- Closes the magnetic circuit behind the magnets of an outrunner motor and holds them against spin.
- Datum: the ring's seat on the rotor cap.
- Cap: spigot 22.86 mm across and 0.9 high, to be pressed in; the cap's rim is 24.8 mm across.
- Fourteen magnets, 0.14 g each, bonded inside from 0.9 to 5.4 mm above the seat; outer faces on a 22.76 mm circle.
- The fixed motor base begins 7 mm above the seat.
- 33,000 rpm, outdoors, damp air possible.
- 8,000 pieces a year.

The ring must be magnetic, round and cheap to cut, so it is turned and bored from free-cutting steel tube in one chucking, then nickel plated against rust.

The 22.8 mm bore leaves 0.02 mm a side for the magnets' glue and presses 0.06 mm tight on the spigot. The outside matches the cap's rim at 24.8 mm, which makes the wall 1 mm. At 33,000 rpm each magnet pulls outward with about 18 N; fourteen of them put 14 x 18 / 2π = 40 N in the wall, or 6 MPa over 1 x 6.6 mm. The ring's own mass adds 7,850 kg/m³ x (41 m/s)² = 13 MPa, still low for steel. The height of 6.6 mm covers the magnets fully and stays 0.4 mm clear of the base. A 0.3 mm chamfer in the seat end of the bore leads the spigot in.

The part in FreeCAD (millimetres):

```python
"""Rotor flux ring."""

import FreeCAD as App
import Part
from FreeCAD import Vector

MOTOR_D = 24.8
STATOR_D = 20
MAGNET_T = 1.2
AIR_GAP = 0.2
FLUX_BORE = STATOR_D + 2 * (AIR_GAP + MAGNET_T)
FLUX_H = 6.6
RING_EDGE = 0.1
LEAD_IN = 0.3


def circles(shape, radius):
    return [e for e in shape.Edges
            if isinstance(e.Curve, Part.Circle) and abs(e.Curve.Radius - radius) < 1e-4]


ring = Part.makeCylinder(MOTOR_D / 2, FLUX_H)
ring = ring.cut(Part.makeCylinder(FLUX_BORE / 2, FLUX_H + 2, Vector(0, 0, -1)))
ring = ring.makeChamfer(RING_EDGE, circles(ring, MOTOR_D / 2))
ring = ring.makeChamfer(
    LEAD_IN, [e for e in circles(ring, FLUX_BORE / 2) if e.CenterOfMass.z < FLUX_H / 2]
)

result = ring
Part.show(result)
```
